This vessel collects filtrate under vacuum and carries the whole filter unit on its mouth. Heights are from the bench.

- Hold 1000 mL, marked every 200 mL. The inlet stem, 15 mm across, ends at 143 mm and may sink 12 mm in use; the liquid must stay below it.
- Seal on a soft conical stopper, 28.5 mm across at 220.5 mm and 40 mm across at 261.5 mm, squeezing it about 0.5 mm a side. Leave at least 20 mm of it showing to grip.
- Connect to vacuum hose of 8 mm bore, pushed on by 18 mm, well above the stem's end.
- Bear full vacuum, 1 bar from outside.
- Stand on a 10° slope with the unit's centre of mass 205 mm up and 6 mm off the axis.
- Water, ethanol, solvents; autoclave at 121 °C.
- 5,000 a year.

Borosilicate 3.3 meets the solvents and the autoclave, and blowing in a mould gives the large round body.

A 100 mm cylinder with 4 mm walls would need 150 mm of depth for a litre, above the stem's end. At 136 mm across, the litre mark lies at 115.5 mm.

The wall is 4 mm, for 0.1 × 68 / 4 = 1.7 MPa. The floor is 6 mm: as a clamped disc of 50 mm radius it sees 5.2 MPa, where 4 mm would see 11.7 MPa. It is arched in, so the flask stands on a ring. The slope asks for 205 × tan 10° + 6 = 42 mm of foot radius, and the flat ring reaches 46 mm.

The mouth, at 240 mm, is tooled to the stopper's taper and 33 mm wide. The side arm at 184.5 mm has three barbs just under 10 mm across and blends into the neck. The scale is raised enamel, since a groove would weaken the wall.

The part in build123d (millimetres):

```python
"""Flask."""

from math import hypot
from build123d import *

FLASK_R, FLASK_H = 68, 240
FOOT_R, FOOT_BLEND, HEEL_Z, HEEL_R, BELLY_Z, BELLY_R = 50.5, 12, 13.5, 24, 38.5, 60
NECK_R, NECK_BORE_R, NECK_Z, NECK_BLEND = 20.5, 16, 179.5, 40
RIM_R, RIM_H, RIM_EDGE = 25.5, 6.5, 2
FLASK_WALL, FLOOR, ROOM_HEEL_R = 4, 6, 22  # heavy wall for vacuum
DOME_R, PUSH_UP, DOME_CURVE = 40, 6, 125  # the bottom is arched in
MOUTH_R, LEAD_IN = 16.5, 1  # tooled to the stopper's taper, 0.5 a side tight
ARM_Z, ARM_END, ARM_BLEND = 184.5, 55, 3
ARM_ROOT_R, ARM_WAIST, ARM_TIP_R, ARM_BORE_R = 9, 35, 3.5, 2.2
BARBS, BARB_START, BARB_PITCH, BARB_R, BARB_ROOT_R, BARB_BLEND = 3, 40.5, 4, 5, 4.2, 1.2  # barb for vacuum hose of 8 bore
STOPPER_TOP_R = 20
STOPPER_FOOT_R = 14.25
STOPPER_H = 41
STOPPER_TAPER = (STOPPER_TOP_R - STOPPER_FOOT_R) / STOPPER_H
FLASK_TICKS = {200: 25.5, 400: 41.5, 600: 59.5, 800: 82, 1000: 115.5}
FLASK_SCALE_AT, FLASK_TICK_ARC = -85, 17
TICK_R = 0.5
TICK_H = 0.25


def outline(points, plane=Plane.XY):
    """A face through points (u, v); a third number rounds that corner."""
    with BuildSketch() as sketch:
        Polygon(*(p[:2] for p in points), align=None)
        for u, v, radius in (p for p in points if len(p) > 2):
            fillet(sketch.vertices().sort_by_distance((u, v, 0))[0], radius)
    return plane * sketch.face()


def turned(profile):
    with BuildPart() as part:
        revolve(outline(profile, Plane.XZ), Axis.Z)
    return part.part


def radius_at(profile, z):
    return max(p.X for edge in outline(profile).edges() for p in edge.find_intersection_points(Axis((0, z, 0), (1, 0, 0))))


def tick(profile, z, start, arc):
    """An enamel line of a scale, over an arc of the wall."""
    r = radius_at(profile, z)
    with BuildPart() as line:
        with BuildSketch(Plane.XZ.rotated((0, 0, start))):
            with Locations((r + TICK_H - TICK_R, z)):
                Circle(TICK_R)
        revolve(axis=Axis.Z, revolution_arc=arc)
    return line.part


def flask_profiles():
    """The flask's outside and its room, as (r, z)."""
    steep = (NECK_Z - BELLY_Z) / (FLASK_R - NECK_R)
    inset, rim_z, room_r = FLASK_WALL * hypot(1, 1 / steep), FLASK_H - RIM_H, FLASK_R - FLASK_WALL

    def bottom(z):
        return [(0, z + PUSH_UP), (DOME_R / 2, z + PUSH_UP, DOME_CURVE), (DOME_R, z, FOOT_BLEND)]

    outer = [*bottom(0), (FOOT_R, 0, FOOT_BLEND), (FLASK_R, HEEL_Z, HEEL_R), (FLASK_R, BELLY_Z, BELLY_R), (NECK_R, NECK_Z, NECK_BLEND),
             (NECK_R, rim_z, RIM_EDGE), (RIM_R, rim_z, RIM_EDGE), (RIM_R, FLASK_H, RIM_EDGE), (0, FLASK_H)]
    room = [*bottom(FLOOR), (room_r, FLOOR, ROOM_HEEL_R), (room_r, BELLY_Z - (inset - FLASK_WALL) * steep, BELLY_R - FLASK_WALL),
            (NECK_BORE_R, NECK_Z + (NECK_R - NECK_BORE_R - inset) * steep, NECK_BLEND + FLASK_WALL),
            (NECK_BORE_R, FLASK_H - (MOUTH_R - NECK_BORE_R) / STOPPER_TAPER), (MOUTH_R - LEAD_IN * STOPPER_TAPER, FLASK_H - LEAD_IN, LEAD_IN),
            (MOUTH_R + 2 * LEAD_IN, FLASK_H + LEAD_IN), (0, FLASK_H + LEAD_IN)]
    return outer, room


def arm_profiles():
    """The side arm's outside and its bore, from the flask's axis outward."""
    crests = [BARB_START + i * BARB_PITCH for i in range(BARBS)]
    barbs = [p for z in crests for p in ((BARB_ROOT_R, z - (BARB_R - BARB_ROOT_R), BARB_BLEND), (BARB_R, z, 0.5))]
    start, throat = NECK_BORE_R - 2, ARM_ROOT_R - 3
    outer = [(0, start), (ARM_ROOT_R, start), (ARM_ROOT_R, NECK_R, 6), (BARB_ROOT_R, ARM_WAIST, 14), *barbs,
             (ARM_TIP_R, crests[-1] + BARB_PITCH, 3), (ARM_TIP_R, ARM_END, 0.5), (0, ARM_END)]
    bore = [(0, start - 1), (throat, start - 1), (throat, NECK_R, 4), (ARM_BORE_R, ARM_WAIST, 14), (ARM_BORE_R, ARM_END + 1), (0, ARM_END + 1)]
    return outer, bore


outer, room = flask_profiles()
arm, bore = (Location((0, 0, ARM_Z), (0, 90, 0)) * turned(profile) for profile in arm_profiles())
with BuildPart() as flask:
    add(turned(outer))
    add(arm)
    fillet(flask.edges(Select.NEW), ARM_BLEND)
    add([turned(room), bore], mode=Mode.SUBTRACT)
    for z in FLASK_TICKS.values():
        add(tick(outer, z, FLASK_SCALE_AT, FLASK_TICK_ARC))

result = flask.part
```
